- Where: under the middle of a rover's roof, where two columns of solar panels meet.
- It gives the panels' inner screws something to hold in, and stiffens the 1 mm roof skin there. It rests on nothing else.
- s runs along the skin's outside, x across from the centreline, in mm.
- Skin: R228 up to s 505.6, 4 straight, then R1130. The roof's front edge is at s 280.5.
- M3 screws at x ±5.5, 47 each side of s = 338 + 116k, with k from 0 to 4. They pass through 1.5 of panel and 1 of skin.
- Cable mounts stick to the skin from x −18.5 outward.
- Loads: wind, snow, and hands lifting the roof.
- −40 °C, wet. Yearly need: one.

The skin alone is too thin to hold a thread, and twenty loose nuts under a roof are awkward. A single strip of 3 mm 5052 takes all twenty screws in M3 threads of its own, six turns each. The screws clamp panel, skin and strip together, and the strip adds stiffness along the joint between the panels.

It is 24 mm wide. That leaves 6.5 mm from each row of screws to the edge, and 6.5 mm to the cable mounts. It starts 1.5 mm behind the roof's front edge, so it does not catch on the nose, and ends at s 860, just past the last pair of panels.

The blank is laser-cut and rolled to both radii. The threads are drilled and tapped afterwards in a jig, so that rolling does not distort them.

CAD program (build123d, mm):

```python
"""Centre rib."""

from itertools import accumulate, pairwise
from math import cos, pi, radians, sin
from build123d import *

SKIN_T = 1
PLATE_T = 3
NOSE_R = 228
ROOF_R, ROOF_ANGLE = 1130, 19
CHIN_ANGLE, CHIN_LIP = 46, 40
TAIL_ANGLE, TAIL_LIP = 36, 48
ROLL_FLAT = 4  # a flat between two rolled radii
TAIL_W = 250
RIB_W = 35
CENTRE_RIB_W = 24
PANEL_L = 200
PANEL_ROWS, PANEL_FIRST, PANEL_PITCH, PANEL_GAP = 5, 115, 116, 1
PANEL_HOLE_X, PANEL_HOLE_Y = 95, 47
RIB_X = (TAIL_W - RIB_W) / 2
HULL_RUNS = [(CHIN_LIP, 0), (NOSE_R * radians(CHIN_ANGLE + 90 - ROOF_ANGLE), NOSE_R), (ROLL_FLAT, 0), (ROOF_R * radians(2 * ROOF_ANGLE), ROOF_R),
             (ROLL_FLAT, 0), (NOSE_R * radians(90 - ROOF_ANGLE + TAIL_ANGLE), NOSE_R), (TAIL_LIP, 0)]  # length, radius
KNOTS = list(accumulate(length for length, _ in HULL_RUNS))
HULL_END = KNOTS[-1]
NOSE_TIP = CHIN_LIP + NOSE_R * radians(CHIN_ANGLE)
ROOF_TOP = (KNOTS[2] + KNOTS[3]) / 2
FRONT_ROWS = [NOSE_TIP + PANEL_FIRST + k * PANEL_PITCH for k in range(PANEL_ROWS)]
BACK_ROWS = [2 * ROOF_TOP - row for row in reversed(FRONT_ROWS)]
SIDES = (-1, 1)


def polar(radius, angle):
    return Vector(radius * cos(radians(angle)), radius * sin(radians(angle)))


def hull_point(station, depth=0):
    """Point (y, z from the nose's centre) and outward normal, station mm along the skin from the chin."""
    normal = polar(1, 180 + CHIN_ANGLE)
    point = normal * NOSE_R + normal.rotate(Axis.Z, 90) * CHIN_LIP
    for length, radius in HULL_RUNS:
        run = min(station, length)
        turned = normal.rotate(Axis.Z, -run / radius * 180 / pi) if radius else normal
        point += (turned - normal) * radius if radius else normal.rotate(Axis.Z, -90) * run
        normal, station = turned, station - run
    return point - normal * depth, normal


def on_hull(station, x=0, depth=0):
    """A place on the skin, with z pointing out of the hull."""
    point, normal = hull_point(station, depth)
    return Plane(origin=(x, point.X, point.Y), x_dir=(1, 0, 0), z_dir=(0, normal.X, normal.Y)).location


def band(plane, edges, near, far):
    """The section of a sheet that lies between two offsets to the left of a line of straights and arcs."""
    def beside(edge, part, offset):
        return edge @ part + (edge % part).rotate(Axis.Z, 90) * offset

    with BuildSketch(plane) as section:
        with BuildLine():
            for offset in (near, far):
                for edge in edges:
                    start, middle, end = (beside(edge, part, offset) for part in (0, 0.5, 1))
                    Line(start, end) if edge.geom_type == GeomType.LINE else ThreePointArc(start, middle, end)
            Line(beside(edges[0], 0, near), beside(edges[0], 0, far))
            Line(beside(edges[-1], 1, near), beside(edges[-1], 1, far))
        make_face()
    return section.sketch


def hull_band(start, end, depth, thick):
    edges = []
    for a, b in pairwise([start, *(knot for knot in KNOTS if start < knot < end), end]):
        points = [hull_point(station)[0] for station in (a, (a + b) / 2, b)]
        rolled = next(radius for knot, (_, radius) in zip(KNOTS, HULL_RUNS) if knot > (a + b) / 2)
        edges.append(Edge.make_three_point_arc(*points) if rolled else Edge.make_line(points[0], points[2]))
    return band(Plane.YZ, edges, -depth, -depth - thick)


PANEL_X = (PANEL_L + PANEL_GAP) / 2
PANELS = [(row, side) for row in FRONT_ROWS for side in SIDES] + [(row, 0) for row in BACK_ROWS]  # station, side
PANEL_SCREW_SPOTS = [(row + edge * PANEL_HOLE_Y, x) for row, side in PANELS for edge in SIDES
                     for x in ((side * PANEL_X, side * (PANEL_X - PANEL_HOLE_X)) if side else (-PANEL_HOLE_X, PANEL_HOLE_X))]


def hull_spots(spots, start, end):
    return [on_hull(station, x) for station, x in spots if start < station < end]


def over_rib(side, spots=PANEL_SCREW_SPOTS):
    """Those of the spots that lie over the rib on that side, or over the centre rib (side 0), measured from its middle."""
    return [(station, x - side * RIB_X) for station, x in spots if abs(x - side * RIB_X) < RIB_W / 2]


with BuildPart() as rib:
    extrude(hull_band(FRONT_ROWS[0] - PANEL_PITCH / 2 + 2, FRONT_ROWS[-1] + PANEL_PITCH / 2, SKIN_T, PLATE_T), CENTRE_RIB_W / 2, both=True)
    with Locations(*hull_spots(over_rib(0), 0, HULL_END)):
        Cylinder(1.5, 10, mode=Mode.SUBTRACT)

result = rib.part
```
